- Job: top of a servo case. It mounts the servo and holds the upper ends of the gear axes.
- Datum: case middle, z up from the rim, which rests on a 40.5 x 20.2 mm deck and, outside it, on the tray.
- Lips on the deck, 0.8 mm high and 38.28 x 17.98 mm over their outer faces, centre the cover by the inside of its rim.
- Tray screws at 48.5 x 10 mm, in grommets needing 4.5 mm holes. Room along the tray: 62 mm.
- Shaft at x 10.1, 6 mm, in a 10 x 2.5 mm bearing at z 9 to 11.5, 218 N. Arms need the shaft clear above z 12.5.
- Bushes ending at z 10.2: 6 x 3 mm at x -1.15, 215 N; 5 x 2 mm at x -10.15.
- Gears below: 17.4 mm across at x 10.1 up to z 5; 14.4 mm at x -1.15 up to z 8.05, with a 9.5 mm dish in its top, free down to z 7.05, for the bush and its boss.
- A 2.5 mm pin circles the shaft at radius 5.5, z 5 to 8. Stop it 100 degrees either side of +x, 362 N.
- Four 2 mm case screws at x ±17.8, y ±7.45, reaching z 4.4.
- Arm load: 100 N sideways at z 14.5. 100,000 a year.

Three axes, the stops and the mounting must agree with each other, so they come from one mould. PA6-GF30 takes press fits and thread-forming screws directly.

- Lugs 2.7 mm thick span 55.6 mm. A 100 N pull across the case puts 73 N on each grommet, 4 mm from the case end, or about 24 MPa at the lug's root. A gusset stiffens each lug.
- The bearing seat is 9.94 mm, a light press, under a 1 mm roof with a 6.3 mm shaft hole.
- Both bushes sit in bosses with 1.1 mm walls. A rib ties the loaded centre one to both sides.
- Two posts stop the pin. Their faces are hollowed to its radius, so 362 N spreads over its width and doesn't land on a line.
- Corner posts have 1.75 mm pilot holes, 7 mm deep. They are cut back round the large gear to leave 0.15 mm.
- The roof is raised over the gears, and most walls have 0.5 degree draft.

CAD program (CadQuery, mm):

```python
"""Gear cover."""

import math
import cadquery as cq

LENGTH, WIDTH, CORNER_R = 40.5, 20.2, 0.6  # footprint of a standard servo tray
BOTTOM_H, SHELL_H, DECK_H = 5.5, 15, 6.2
WALL, SKIN, INSIDE_R = 1.1, 0.8, 0.4  # SKIN lies behind a bush
DRAFT = 0.5
LIP_DRAFT = 3
SCREW_X, SCREW_Y = 17.8, 7.45
SCREW_HOLE, SCREW_PILOT, COVER_POST_R = 2.3, 1.75, 2
LIP_PLAY = 0.05
LEAD_IN = 0.3


class Mesh:
    def __init__(self, module, pinion, wheel, shift, face):
        self.module, self.pinion, self.wheel, self.shift, self.face = module, pinion, wheel, shift, face


MESH_0 = Mesh(0.3, 9, 47, 0.4, 1)
MESH_1 = Mesh(0.3, 11, 49, 0.45, 1.8)
MESH_2 = Mesh(0.4, 10, 35, 0.45, 2.4)  # gear 2 to gear 3
MESH_3 = Mesh(0.5, 11, 34, 0.5, 4)  # gear 3 to the output
END_PLAY, THRUST_PLAY, SHAFT_PLAY = 0.15, 0.05, 0.25  # of a gear each way, between gears 1 and 3, and of the output upward
GEAR_GAP, OUTPUT_GAP, FACE_GAP = 0.55, 0.65, 0.2  # FACE_GAP at least is left between wheels with all end play taken up
BUSH_D, BUSH_L, LONG_BUSH_D, LONG_BUSH_L = 5, 2, 6, 3
BUSH_PRESS = 0.04
NOSE_H = 0.25
EDGE = 0.15  # lead-in of small turned pieces
OUTPUT_X = 10.1
CENTRE_X = OUTPUT_X - MESH_3.module * (MESH_3.pinion + MESH_3.wheel) / 2
END_X = CENTRE_X - MESH_2.module * (MESH_2.pinion + MESH_2.wheel) / 2
BEARING_OD = 10
BEARING_W = 2.5
PLASTIC_PRESS = 0.06
COLLAR_D = 7
RELIEF_D = 8.4
OUTPUT_TIP_D = 17.4  # tips a little short, to pass the screws' posts
STOP_R = 5.5
STOP_PIN_D = 2.5
STOP_ANGLE = 100  # to each side: past the controller's limit, and within the potentiometer's track
RELIEF_H = 1.1
SEAM = 0.1
MOTOR_SEAT_H = 0.4
BOSS_WALL = 1
RIB_T = 0.9
SHOULDER_H, PLATEAU_H, FRAME_H, BULGE_H, BOSS_H, CAP_H = 8.9, 11, 11.3, 10.5, 12.2, 12.5
SHOULDER_STEP, SHOULDER_R, SOFT_R = 0.3, 0.4, 0.2
PLATEAU_W, PLATEAU_D, PLATEAU_BLEND = 17.6, 19.9, 4
FRAME_X0, FRAME_X1 = -14.2, -1.2
BULGE_D, PAD_D, BOSS_D, CAP_D, SHAFT_HOLE = 12.2, 4.6, 13.3, 11.3, 6.3
LABEL_X = -7.5
LABEL_L = 11
LABEL_W = 16
LABEL_PLAY = 0.1
LUG_SPAN, LUG_T, LUG_ROOT_W, LUG_TIP_W, LUG_R = 55.6, 2.7, 19.9, 19, 1.5
MOUNT_L, MOUNT_W, MOUNT_D, MOUNT_SLOT = 48.5, 10, 4.5, 2.7  # standard servo tray, for rubber grommets
GUSSET_T, GUSSET_H, GUSSET_X, GUSSET_R = 0.8, 1.6, 26.4, 0.3
PILOT_L, STOP_POST_T, STOP_SEAT, COVER_RIB_H = 7, 3.5, 0.85, 1.2
CASE_SCREW = (2, 30, 3.3, 1.5)
Z_BOTTOM = CASE_SCREW[3] - RELIEF_H
Z_SHELL = Z_BOTTOM + BOTTOM_H
Z_DECK = Z_SHELL + SHELL_H
Z_COVER = Z_DECK + DECK_H
Z_MOTOR = Z_DECK + MOTOR_SEAT_H
Z_LOWER_BUSH = Z_MOTOR + SKIN
Z_GEAR_1 = Z_LOWER_BUSH + BUSH_L + END_PLAY - THRUST_PLAY
Z_GEAR_2 = Z_GEAR_1 + MESH_0.face + GEAR_GAP
Z_GEAR_3 = Z_GEAR_2 + MESH_1.face + GEAR_GAP
Z_HAT = Z_GEAR_3 + MESH_3.face
Z_WHEEL_3 = Z_HAT + OUTPUT_GAP
Z_TRAIN_TOP = Z_WHEEL_3 + MESH_2.face
Z_UPPER_BUSH = Z_TRAIN_TOP + END_PLAY + BUSH_L
Z_UPPER_BEARING = Z_COVER + CAP_H - BOSS_WALL - BEARING_W
ROOM_L, ROOM_W = LENGTH - 2 * WALL, WIDTH - 2 * WALL


def at(x, z, y=0):
    return cq.Workplane("XY", origin=(x, y, z))


def wheel_tip_d(mesh):
    return mesh.module * (mesh.wheel + 2 - 2 * mesh.shift)


def rounded(length, width, radius):
    return cq.Sketch().rect(length, width).vertices().fillet(radius)


def corner_posts():
    """Four drafted blocks that fill the corners of the case, each rounded toward the middle."""
    x, y = SCREW_X - COVER_POST_R, SCREW_Y - COVER_POST_R
    return (
        at(0, SHOULDER_H)
        .moveTo(x + COVER_POST_R, y)
        .lineTo(x + WIDTH / 2, y)
        .lineTo(x + WIDTH / 2, y + WIDTH / 2)
        .lineTo(x, y + WIDTH / 2)
        .lineTo(x, y + COVER_POST_R)
        .tangentArcPoint((x + COVER_POST_R, y), relative=False)
        .close()
        .extrude(-SHOULDER_H, taper=DRAFT)
        .mirror("XZ", union=True)
        .mirror("YZ", union=True)
    )


def plateau_outline(inset=0):
    """The raised part of the gear cover: round about the output, straight over the two pins."""
    x0, half_w = FRAME_X0 + inset, PLATEAU_W / 2 - inset
    radius, blend = PLATEAU_D / 2 - inset, PLATEAU_BLEND + inset
    # centre of the blend, seen from the output, and the point where the blend meets the round part
    blend_y = half_w + blend
    blend_dx = math.sqrt((radius + blend) ** 2 - blend_y**2)
    blend_x = OUTPUT_X - blend_dx
    share = radius / (radius + blend)
    meet_x, meet_y = OUTPUT_X - blend_dx * share, blend_y * share
    return (
        at(0, SHOULDER_H - WALL)
        .moveTo(x0 + SHOULDER_R, -half_w)
        .lineTo(blend_x, -half_w)
        .tangentArcPoint((meet_x, -meet_y), relative=False)
        .threePointArc((OUTPUT_X + radius, 0), (meet_x, meet_y))
        .tangentArcPoint((blend_x, half_w), relative=False)
        .lineTo(x0 + SHOULDER_R, half_w)
        .tangentArcPoint((x0, half_w - SHOULDER_R), relative=False)
        .lineTo(x0, SHOULDER_R - half_w)
        .tangentArcPoint((x0 + SHOULDER_R, -half_w), relative=False)
        .close()
    )


def plateau(top):
    return plateau_outline().extrude(top - SHOULDER_H + WALL, taper=DRAFT).faces(">Z").edges().fillet(SOFT_R)


def lead_in(x, z, across):
    return cq.Solid.makeCone(across / 2 + EDGE, across / 2 - EDGE, LEAD_IN, cq.Vector(x, 0, z))


def stop_posts(ceiling, height):
    """Two posts with hollow faces stop the output gear's pin."""
    stop_x, stop_y = OUTPUT_X + STOP_R * math.cos(math.radians(STOP_ANGLE)), STOP_R * math.sin(math.radians(STOP_ANGLE))
    length = STOP_POST_T + STOP_SEAT
    inner_y = COLLAR_D / 2 + BOSS_WALL
    post_y = (inner_y + WIDTH / 2) / 2
    posts = (
        at(stop_x - STOP_PIN_D / 2 - STOP_POST_T + length / 2, ceiling)
        .pushPoints([(0, post_y), (0, -post_y)])
        .rect(length, WIDTH / 2 - inner_y)
        .extrude(-height, taper=DRAFT)
    )
    hollows = (
        (OUTPUT_X, 0, BEARING_OD / 2 + FACE_GAP),
        (CENTRE_X, 0, wheel_tip_d(MESH_2) / 2 + LEAD_IN),
        (stop_x + LIP_PLAY, stop_y, STOP_PIN_D / 2 + LIP_PLAY),
        (stop_x + LIP_PLAY, -stop_y, STOP_PIN_D / 2 + LIP_PLAY),
    )
    for x, y, radius in hollows:
        posts = posts.cut(at(x, ceiling, y).circle(radius).extrude(-height, taper=-DRAFT))
    return posts


def gear_room():
    """The inside of the gear cover, with its posts, bosses and stops left standing."""
    ceiling, bearing_h, bush_h = PLATEAU_H - WALL, Z_UPPER_BEARING - Z_COVER, Z_UPPER_BUSH - Z_COVER
    stop_h = Z_HAT + SHAFT_PLAY + FACE_GAP - Z_COVER
    seats = ((END_X, BUSH_D, BUSH_L - NOSE_H), (CENTRE_X, LONG_BUSH_D, LONG_BUSH_L - NOSE_H))
    room = (
        cq.Workplane("XY")
        .rect(ROOM_L, ROOM_W)
        .extrude(SHOULDER_H - WALL, taper=DRAFT)
        .faces(">Z")
        .edges()
        .fillet(INSIDE_R)
        .cut(corner_posts())
        .union(at(OUTPUT_X, 0).circle(OUTPUT_TIP_D / 2 + FACE_GAP).extrude(SHOULDER_H - WALL, taper=DRAFT))
        .union(plateau_outline(WALL + LIP_PLAY).extrude(ceiling - SHOULDER_H + WALL, taper=DRAFT))
    )
    # bosses of the two bushes and the bearing; a rib ties the centre one to both sides
    for x, across, length in seats:
        room = room.cut(at(x, ceiling).circle(across / 2 + WALL).extrude(-(ceiling - bush_h + length), taper=DRAFT))
    room = (
        room.cut(at(CENTRE_X, ceiling).rect(RIB_T, WIDTH).extrude(-COVER_RIB_H, taper=DRAFT))
        .cut(at(OUTPUT_X, ceiling).circle(BEARING_OD / 2 + WALL).extrude(-(ceiling - bearing_h), taper=DRAFT))
        .cut(stop_posts(ceiling, ceiling - stop_h))
    )
    for x, across, length in seats:
        room = room.union(at(x, bush_h - length).circle((across - BUSH_PRESS) / 2).extrude(length))
        room = room.union(cq.Workplane(obj=lead_in(x, bush_h - length, across)))
    return (
        room.union(at(OUTPUT_X, bearing_h).circle((BEARING_OD - PLASTIC_PRESS) / 2).extrude(BEARING_W))
        .union(cq.Workplane(obj=lead_in(OUTPUT_X, bearing_h, BEARING_OD)))
        .union(at(OUTPUT_X, bearing_h).circle(RELIEF_D / 2).extrude(BEARING_W + EDGE))
        .union(at(OUTPUT_X, bearing_h).circle(SHAFT_HOLE / 2).extrude(CAP_H - bearing_h))
    )


lug_x = LENGTH / 2 - WALL / 2
step_in = SHOULDER_STEP + SHOULDER_H * math.tan(math.radians(DRAFT))
cover = (
    cq.Workplane("XY")
    .placeSketch(rounded(LENGTH, WIDTH, CORNER_R))
    .extrude(SHOULDER_H - SHOULDER_STEP, taper=DRAFT)
    .faces(">Z")
    .edges()
    .fillet(SEAM)
)
# a fine step runs round the shoulder
step = (
    at(0, SHOULDER_H - SHOULDER_STEP)
    .placeSketch(rounded(LENGTH - 2 * step_in, WIDTH - 2 * step_in, CORNER_R - SHOULDER_STEP))
    .extrude(SHOULDER_STEP, taper=LIP_DRAFT)
    .faces(">Z")
    .edges()
    .fillet(SEAM)
)
# plateau and label frame, with a pad over the centre pin and a bulge over the end pin
beyond_frame = (
    at(FRAME_X1 + LENGTH / 2, 0)
    .rect(LENGTH, LENGTH)
    .extrude(FRAME_H)
    .cut(at(CENTRE_X, 0).circle(PAD_D / 2).extrude(FRAME_H))
)
frame = plateau(FRAME_H).cut(beyond_frame)
bulge = (
    at(END_X, SHOULDER_H)
    .circle(BULGE_D / 2)
    .extrude(BULGE_H - SHOULDER_H, taper=DRAFT)
    .faces(">Z")
    .edges()
    .fillet(SOFT_R)
)
label = (
    at(LABEL_X, FRAME_H)
    .placeSketch(rounded(LABEL_L + 2 * LABEL_PLAY, LABEL_W + 2 * LABEL_PLAY, SHOULDER_R))
    .extrude(-(FRAME_H - PLATEAU_H), taper=LIP_DRAFT)
)
cover = cover.union(step).union(plateau(PLATEAU_H)).union(frame).union(bulge).cut(label)
# stepped boss round the shaft
for across, base, top in ((BOSS_D, PLATEAU_H, BOSS_H), (CAP_D, BOSS_H, CAP_H)):
    cover = cover.union(
        at(OUTPUT_X, base)
        .circle(across / 2)
        .extrude(top - base, taper=LIP_DRAFT)
        .faces(">Z")
        .edges()
        .fillet(SOFT_R)
    )
# two mounting lugs, each with two slotted holes and a gusset
plan = (
    cq.Sketch()
    .polygon(
        [
            (lug_x, -LUG_ROOT_W / 2),
            (LUG_SPAN / 2, -LUG_TIP_W / 2),
            (LUG_SPAN / 2, LUG_TIP_W / 2),
            (lug_x, LUG_ROOT_W / 2),
            (lug_x, -LUG_ROOT_W / 2),
        ]
    )
    .vertices(">X")
    .fillet(LUG_R)
)
mounts = [(0, MOUNT_W / 2), (0, -MOUNT_W / 2)]
gusset = (
    cq.Workplane("XZ")
    .polyline([(lug_x, LUG_T / 2), (GUSSET_X, LUG_T / 2), (GUSSET_X, LUG_T), (lug_x, LUG_T + GUSSET_H)])
    .close()
    .extrude(GUSSET_T / 2, both=True)
    .faces(">Z")
    .edges("#Y")
    .fillet(GUSSET_R)
)
lug = (
    cq.Workplane("XY")
    .placeSketch(plan)
    .extrude(LUG_T, taper=DRAFT)
    .faces(">Z")
    .edges()
    .fillet(SOFT_R)
    .cut(at(MOUNT_L / 2, LUG_T).pushPoints(mounts).circle(MOUNT_D / 2).extrude(-LUG_T, taper=DRAFT))
    .cut(at(MOUNT_L / 2 + MOUNT_D / 2, LUG_T).pushPoints(mounts).rect(MOUNT_D, MOUNT_SLOT).extrude(-LUG_T, taper=DRAFT))
    .union(gusset)
)
cover = cover.union(lug).union(lug.mirror("YZ")).cut(gear_room())

screw_places = cq.Workplane("XY").rarray(2 * SCREW_X, 2 * SCREW_Y, 2, 2)
screw_lead = cq.Solid.makeCone(SCREW_HOLE / 2, SCREW_PILOT / 2, LEAD_IN)
cover = cover.cut(screw_places.circle(SCREW_PILOT / 2).extrude(PILOT_L, taper=DRAFT))
for x in (-SCREW_X, SCREW_X):
    for y in (-SCREW_Y, SCREW_Y):
        cover = cover.cut(cq.Workplane(obj=screw_lead.translate(cq.Vector(x, y, 0))))

result = cover
```
